Each arm of a chaff cutter's lifting roller is pulled down by a tension spring, and the spring's hook needs something to hold on to.

Take the flat end face of the arm as datum.
- The arm is steel, 15.9 mm thick, with an 8 mm hole 12 mm deep, square to the face.
- The spring's line crosses the hole's axis 9 mm out from the face. It pulls square to the axis at full lift, and about 20° off square, toward the free end, at rest.
- The hook is 2 mm wire bent to a 10 mm inside diameter. It is stretched over the end by hand at assembly.

The pull rises to about 150 N at full lift, and the arm swings 18° with every thick bundle. The hook must not creep off or wander along. The place is dusty and damp, and nobody will retighten anything. We need 4,000 a year.

With no retightening allowed, I choose a plain pressed pin over a screw. It is 8.04 mm in diameter for the 8 mm hole, with a 1 mm lead-in at the end that goes in first.

The hook sits in a neck 5 mm in diameter and 5 mm wide, centred 9 mm outside the arm's face. A 2 mm thick head beyond it keeps the hook on. At 8.04 mm the head still passes through the hook's 10 mm eye. The neck's width lets the wire rock as the arm swings.

The slanting pull at rest draws the wire out against the head, where its middle stands up to 4 mm from the neck's inner end. At full lift the pull then bends the neck by 150 N × 4 mm, about 49 MPa. At the arm's face it is 150 N × 10.5 mm on the full diameter, about 31 MPa. Free-cutting steel 11SMnPb30 carries that easily and suits 4,000 small turned parts a year. The pin is 25.5 mm long, turned from bar in one holding and blackened.

The part in FreeCAD (millimetres):

```python
"""Spring pin. z = 0 is the end pressed into the arm, and z points outward; the arm's end face is at z = 12.
ARM_NOSE and ARM_HOOK are measured from the arm's pivot."""

import FreeCAD as App
import Part
from FreeCAD import Vector

ARM_NOSE = 122
ARM_HOOK = 131
PIN_D, PIN_DEPTH, PIN_NECK = 8, 12, 5
PIN_REACH = ARM_HOOK - ARM_NOSE + PIN_DEPTH


def section(*steps):
    """(diameter, z) as (r, z)."""
    return [Vector(d / 2, 0, z) for d, z in steps]


SPRING_PIN = section((0, 0), (PIN_D - 1, 0), (PIN_D + 0.04, 1), (PIN_D + 0.04, PIN_REACH - 2.5), (PIN_NECK, PIN_REACH - 2.5), (PIN_NECK, PIN_REACH + 2.5),
                     (PIN_D + 0.04, PIN_REACH + 2.5), (PIN_D + 0.04, PIN_REACH + 4.5), (0, PIN_REACH + 4.5))

profile = Part.Face(Part.makePolygon(SPRING_PIN + SPRING_PIN[:1]))
result = profile.revolve(Vector(0, 0, 0), Vector(0, 0, 1), 360)
Part.show(result)
```
